Where a servo's flat lead of three 1.4 mm cores, 4.2 mm wide in all, leaves the metal case, something must keep dust out and take a 10 N jerk before it reaches the soldered ends. Measured from the lead's axis at the case's outer face, the opening is 5.6 mm wide and runs from 1.5 below to 2.0 above, through a wall 0.8 thick, and is closed from above by the second case half. Behind the wall there is a space 9.4 wide, from 1.5 below to 1.5 above, and a circuit board starts 1.5 mm further in; outside there is free space, the lead bends in use, and 10,000 a year are needed.

Sealing and gripping at once calls for rubber, so it is moulded in NBR, with a slide that forms the slot for the lead. The lead is bonded into that 4.2 x 1.4 mm slot.

The neck is oversize: 5.8 x 3.8 mm in an opening of 5.6 x 3.5. Closing the case squeezes it on the lead and against the metal, which shuts out dust.

The pull goes to a flange behind the wall, 7.6 mm wide and 1.2 thick. It overlaps the opening by 1 mm on each side, fills the 3 mm of height, and stops 0.3 mm short of the board.

Outside, a head 6.2 mm wide and 1.3 long stops the piece from being pushed in. It tapers by 10° and its edges are rounded to 0.35 mm.

The model, in CadQuery:

```python
"""Strain relief. Its neck is larger than the notch, so the case squeezes it on the lead, and its flange takes the lead's pull. The origin lies on the lead's axis, in the case's outer face."""

import cadquery as cq

LENGTH = 41
CORNER = 2
BOTTOM_H = 4.5
BOARD_ROOM = (19.7, 9.2, 23.6)
NOTCH_W = 5.6
NOTCH_Z = 1
SPIGOT_H = 0.5
BOARD_T = 0.8
CORE_D = 1.4
RELIEF_W, RELIEF_OUT, RELIEF_TAPER, RELIEF_TOP, RELIEF_ROUND = 6.2, 1.3, 10, 4, 0.35
RELIEF_IN, RELIEF_FLANGE_W, RELIEF_SQUEEZE = 1.2, 7.6, (0.2, 0.3)
Z_BOARD = BOTTOM_H - SPIGOT_H - BOARD_T
Z_LEAD = Z_BOARD - CORE_D / 2

wall, low = LENGTH / 2 - BOARD_ROOM[0], NOTCH_Z - Z_LEAD

outside = (
    cq.Workplane("ZY", origin=(0, 0, low))
    .rect(RELIEF_TOP - NOTCH_Z, RELIEF_W, centered=(False, True))
    .extrude(RELIEF_OUT, taper=RELIEF_TAPER)
    .edges("not >X")
    .fillet(RELIEF_ROUND)
)
neck = cq.Workplane("XY", origin=(0, 0, low)).box(
    wall,
    NOTCH_W + RELIEF_SQUEEZE[0],
    BOTTOM_H + RELIEF_SQUEEZE[1] - NOTCH_Z,
    centered=(False, True, False),
)
flange = cq.Workplane("XY", origin=(wall, 0, low)).box(
    RELIEF_IN,
    RELIEF_FLANGE_W,
    BOTTOM_H - SPIGOT_H - NOTCH_Z,
    centered=(False, True, False),
)
lead = cq.Workplane("YZ").slot2D(3 * CORE_D, CORE_D).extrude(CORNER, both=True)

result = outside.union(neck).union(flange).cut(lead)
```
